Each large joint motor needs a front end piece that carries the shaft's front bearing and keeps the stator in place.

Datum z = 0 is the front face of the motor can; minus goes into the motor.
- Can: bore 64 mm, with a mouth 67 mm wide and 2 mm deep.
- Stator: 64 mm outside, bonded into the can, front face at z = -6. Its windings rise to z = -3.5 between 40 and 58 mm diameter and need 1.5 mm of clearance all round.
- Bearing: 20 × 27 × 4 mm, from z = -5 to -1. Touch its outer ring only.
- Gear ring: bolted on the can's face at z = 0, with a 63.5 mm bore. A spinning part of the gear starts at z = +0.5.

The bearing carries the light rotor and the thrust of the strain-wave gear, which pushes the shaft toward plus with about 100 N at the joint's peak of 120 N m. The room is dry. Twelve a year, three per wrist.

The gear ring already covers the can's mouth, so it can hold this plate down and no screws are needed. The rim is 66.8 mm across and 1.98 mm thick. It fills the mouth and lies under the gear ring by 1.65 mm all round. A rim a few hundredths thicker than the mouth is deep would lift the gear ring off the can. So it is turned 0.01 to 0.03 mm thinner than the mouth's measured depth; so little end play does the bearing no harm.

From the rim a spigot of 63.98 mm reaches down to z = -5.7, 0.3 mm short of the stator's face. A spigot that reached the stator could not be trusted to clamp it: rim, spigot and gear ring would all seat at once, and a stator a few hundredths too long would lift the gear ring off the can. The bond holds the stator, and the spigot only stops it from creeping out. It is bored to 61 mm, which keeps 1.5 mm from the windings. The disc between spigot and bearing is 2 mm thick and ends at z = -2, again 1.5 mm clear.

The bearing sits in a boss 30.4 mm outside, with a 1.7 mm wall. A lip of 24.9 mm bore, 1 mm thick, stops its outer ring and misses the inner one. Nothing passes z = 0, so the spinning gear part keeps its 0.5 mm.

The gear's thrust of 100 N bends the 2 mm disc with about 1.63 × 100 / 2² = 41 MPa, taken as a flat ring held at 64 mm and loaded at 27 mm. 6061-T6 yields at about 240 MPa, so it is enough. Spigot and bearing seat both open to the same side and are turned in one setting, which keeps them concentric.

CAD program (CadQuery, mm):

```python
"""Big plate."""

import cadquery as cq

CLOSE = 0.02
RACE_BORE, RACE_OUTSIDE, RACE_WIDTH = 20, 27, 4
MOTOR_OUTSIDE, MOTOR_SHOULDER, MOTOR_FRONT, MOTOR_PLATE, MOTOR_LIP = 64, 61, -6, 2, 67
BOSS_D = 30.4
FRONT_RACE_Z = -5
STATOR_GAP = 0.3  # the spigot stops short of the stator, which is bonded in
RIM_PLAY = 0.02  # the rim is thinner than the can's mouth is deep; turned to suit the measured depth
CHAMFER = 0.3


def race_lip(bore, outside):
    """The bore of a shoulder that touches the outer ring only."""
    return round(outside - 0.3 * (outside - bore), 1)


lip = race_lip(RACE_BORE, RACE_OUTSIDE)
outside, spigot = MOTOR_LIP - 0.2, MOTOR_OUTSIDE - CLOSE
rim_back, spigot_end = -MOTOR_PLATE + RIM_PLAY, MOTOR_FRONT + STATOR_GAP

# half section in the XZ plane, turned about Z
plate = (
    cq.Workplane("XZ")
    .polyline([
        (lip / 2, 0),
        (outside / 2 - CHAMFER, 0),
        (outside / 2, -CHAMFER),
        (outside / 2, rim_back),
        (spigot / 2, rim_back),
        (spigot / 2, spigot_end + CHAMFER),
        (spigot / 2 - CHAMFER, spigot_end),
        (MOTOR_SHOULDER / 2, spigot_end),
        (MOTOR_SHOULDER / 2, -MOTOR_PLATE),
        (BOSS_D / 2, -MOTOR_PLATE),
        (BOSS_D / 2, FRONT_RACE_Z),
        (RACE_OUTSIDE / 2 + CHAMFER, FRONT_RACE_Z),
        (RACE_OUTSIDE / 2, FRONT_RACE_Z + CHAMFER),
        (RACE_OUTSIDE / 2, FRONT_RACE_Z + RACE_WIDTH),
        (lip / 2, FRONT_RACE_Z + RACE_WIDTH),
    ])
    .close()
    .revolve(360, (0, 0), (0, 1))
)

result = plate
```
